- A spacer one layer high in a brick-built beetle. One fills a gap in the layer of hips; another raises the neck.
- Datum: centre of the underside, z up.
- Underneath, at z = 0: two studs, 4.87 across and 1.7 high, at y = ±4. It should also stack on the kit's other plates, where a stud may carry a moulding stub up to 0.5 high on its top.
- On top, at z = 3.2: two seats 4.8 across and 2 deep, at y = ±4.
- Neighbours leave a space 8.2 along x and 16.2 along y.
- It must hold by grip alone, go on with about 10 N a stud, and come apart by hand.
- 100,000 a year, used indoors.

This is a 1 × 2 plate, and the only hard part is the grip. It is moulded in ABS with a straight pull, at 7.8 by 15.8, which leaves 0.2 to each neighbour.

The underside is a room 4.8 wide and 2 deep inside 1.5 walls, so each lower stud is squeezed by 0.07. A 3.1 pin stands between the two studs. On top, each 4.87 stud grips only over its lowest 0.6 and then tapers, so it starts easily and bears at the seat's rim, where the wall can give.

A 1.7 stud leaves just 0.3 under the 2 deep ceiling, and a 0.5 stub would hold the plate off its seat. So the ceiling has a recess 2.8 across and 0.5 deep over each stud. That leaves 0.8 of room, and the solid stud above keeps the spot strong.

CAD program (CadQuery, mm):

```python
"""Plate."""

import cadquery as cq

PITCH = 8
PLAY = 0.1  # a face stands this far inside its grid line
PLATE = 3.2
WALL = 1.5
SOCKET_DEPTH = 2
STUD_D = 4.87  # 0.07 tight in its seat
STUD_H = 1.7
STUD_LAND = 0.6  # a stud grips only at the seat's rim, where the wall gives
RELIEF = 0.1  # a stud or shank tapers this much a side beyond its land
STUD_BORE = 2.8  # width of the recess over each lower stud; this plate's own studs are solid
STUB_ROOM = 0.5  # a plate is recessed under each stud, for the gate's stub on the stud below
PIN_D = 3.1  # guides the studs and leaves the gripping to the walls
CORNER = 0.4  # inside a stud seat
LEAD_IN = 0.3
EDGE = 0.15


def span(studs):
    return studs * PITCH - 2 * PLAY


def grid(nx, ny):
    return [((i - (nx - 1) / 2) * PITCH, (j - (ny - 1) / 2) * PITCH) for i in range(nx) for j in range(ny)]


def peg(diameter, length, land):
    """A stud or shank standing on the plane: its gripping land, a slight taper and its lead-in."""
    r = diameter / 2
    return (
        cq.Workplane("XZ")
        .polyline([(0, 0), (r, 0), (r, land), (r - RELIEF, length - LEAD_IN), (r - RELIEF - LEAD_IN, length), (0, length)])
        .close()
        .revolve(360, (0, 0), (0, 1))
    )


def underside(nx, ny):
    """The room for the studs below: they wedge between the walls."""
    pins = (
        cq.Workplane("XY")
        .pushPoints(grid(max(nx - 1, 1), max(ny - 1, 1)))
        .circle(PIN_D / 2)
        .extrude(SOCKET_DEPTH)
    )
    return (
        cq.Workplane("XY")
        .rect(span(nx) - 2 * WALL, span(ny) - 2 * WALL)
        .extrude(SOCKET_DEPTH)
        .edges("|Z")
        .fillet(CORNER)
        .cut(pins)
    )


nx = 1
ny = 2

# Rounds every edge but those of the rim, where the mould parts.
plate = (
    cq.Workplane("XY")
    .rect(span(nx), span(ny))
    .extrude(PLATE)
    .edges("|Z or >Z")
    .fillet(EDGE)
    .cut(underside(nx, ny))
)

for x, y in grid(nx, ny):
    plate = plate.union(peg(STUD_D, STUD_H, STUD_LAND).translate((x, y, PLATE)))

recesses = (
    cq.Workplane("XY", origin=(0, 0, SOCKET_DEPTH))
    .pushPoints(grid(nx, ny))
    .circle(STUD_BORE / 2)
    .extrude(STUB_ROOM)
)

result = plate.cut(recesses)
```
